Each suction pad of a glass lifter hangs on a stem with a 30 mm ball, so that it can settle on the pane, and this part keeps the ball on the arm. The stem is 20 mm thick and points away from the arm; the ball's centre rests 7.5 mm in front of the arm's flat seat, which has a clearance hole for the ball and two M8 threads 56 mm apart, and the ball must be able to move back almost 6 mm when the pad is pressed on. A 40 mm coil spring round the stem stands on the part's front, 17.5 mm from the seat. One pad normally pulls with 2.5 kN, or twice that if half the vacuum fails; 120 a year, for wet sites.

The ball has to be held against a pull yet be free to move back, so it goes in from behind. A 30.1 mm bore runs 7.5 mm deep and then closes in a spherical seat down to a 24 mm mouth. The ball can't pass that mouth, and nothing has to be screwed or rolled over it.

At 4.9 kN the ring of seat round the mouth, about 254 mm² seen along the pull, bears 19 MPa. That suits plain C45, turned and zinc plated. The 20 mm stem has 2 mm of room all round in the mouth, which lets the pad lean about 10 degrees.

The body is 42 mm across: nearly 6 mm of wall round the ball, and a flat front wide enough for the 40 mm spring. A 6 mm flange of 70 mm diameter has two 9 mm holes, 56 mm apart, for the M8 screws.

The part in CadQuery (millimetres):

```python
"""Ball socket."""

import math
import cadquery as cq

CLEARANCE = {3: 3.4, 4: 4.5, 5: 5.5, 6: 6.6, 8: 9, 10: 11, 12: 13.5, 16: 17.5, 20: 22}
SOCKET_H = 17.5
BALL_AT = 7.5
BALL_D = 30
SOCKET_SCREWS = 28

r, mouth = BALL_D / 2 + 0.05, 12
rise = math.sqrt(r * r - mouth * mouth)
half = math.atan2(rise, mouth) / 2

socket = (
    cq.Workplane("XZ")
    .moveTo(r, BALL_AT)
    .lineTo(r, 0)
    .lineTo(35, 0)
    .lineTo(35, 6)
    .lineTo(21, 6)
    .lineTo(21, SOCKET_H)
    .lineTo(mouth, SOCKET_H)
    .lineTo(mouth, BALL_AT + rise)
    .threePointArc((r * math.cos(half), BALL_AT + r * math.sin(half)), (r, BALL_AT))
    .close()
    .revolve(360, (0, 0), (0, 1))
    .copyWorkplane(cq.Workplane("XY", origin=(0, 0, SOCKET_H)))
    .pushPoints([(SOCKET_SCREWS, 0), (-SOCKET_SCREWS, 0)])
    .hole(CLEARANCE[8])
)

result = socket
```
